A gas manifold's outlet line has to turn through 90° in very little room. Design the corner piece that joins a straight tube to a face-seal fitting, both with butt-weld ends of 9.53 mm outside and 0.89 mm wall. Measured from the point where the two axes cross, each weld face lies at 12 mm, and the orbital weld head needs at least 6 mm of straight round end to grip. The line carries metal-organic and water vapour, from vacuum to 10 bar at 200 °C, and its inside will be electropolished. We need 200 a year.

With 6 mm of each 12 mm leg reserved for the weld head, a bent tube would need a centreline radius of 6 mm, less than its own diameter. So the corner is milled from solid 316L, which welds to the tubes and takes an electropolish.

The middle is an 11.1 mm cube. Two round legs of 9.53 mm stand 6.45 mm out of it, enough for the weld head. A 7.75 mm drill enters from each end, which leaves the tube's 0.89 wall at the weld, and runs 2.5 mm past the crossing so that the bores open widely into each other. About 1.6 mm of metal remains beyond the drill's point. At 10 bar the hoop stress in the legs is only 1 × 7.75 / (2 × 0.89) = 4.4 MPa, so welding sets the wall, not pressure.

The cube's edges are broken by 0.3, except the one between the legs, which they shield from the cutter. The weld ends stay sharp and square, for a butt joint without a gap.

The part in CadQuery (millimetres):

```python
"""Elbow. The cube's edges are broken, all but the one that the legs shield; the weld ends stay square."""

from math import radians, tan
import cadquery as cq

BREAK = 0.3
POINT = 140
TUBE_D, TUBE_BORE = 9.53, 7.75
ELBOW_CUBE = 11.1
ELBOW_LEG = 12
ELBOW_OVERRUN = 2.5


def turned(*points):
    """Revolves a half section, given as (diameter, z)."""
    half = cq.Workplane("XZ").polyline([(d / 2, z) for d, z in points]).close()
    return half.revolve(360, (0, 0, 0), (0, 1, 0))


def point_length(d):
    return d / 2 / tan(radians(POINT / 2))


def drilled(d, deep):
    """A blind hole down from z = 0, with the drill's point."""
    return turned((0, 0), (d, 0), (d, -deep), (0, -deep - point_length(d)))


elbow = (
    cq.Workplane("XY")
    .box(ELBOW_CUBE, ELBOW_CUBE, ELBOW_CUBE)
    .edges("not (>X and >Z)")
    .chamfer(BREAK)
)
for leg in ("XY", "YZ"):
    elbow = elbow.union(
        cq.Workplane(leg)
        .workplane(offset=ELBOW_CUBE / 2)
        .circle(TUBE_D / 2)
        .extrude(ELBOW_LEG - ELBOW_CUBE / 2)
    )

drill = drilled(TUBE_BORE, ELBOW_LEG + ELBOW_OVERRUN).val()
for leg in ("XY", "YZ"):
    end = cq.Workplane(leg).workplane(offset=ELBOW_LEG).plane
    elbow = elbow.cut(cq.Workplane(obj=drill.moved(end.location)))

result = elbow
```
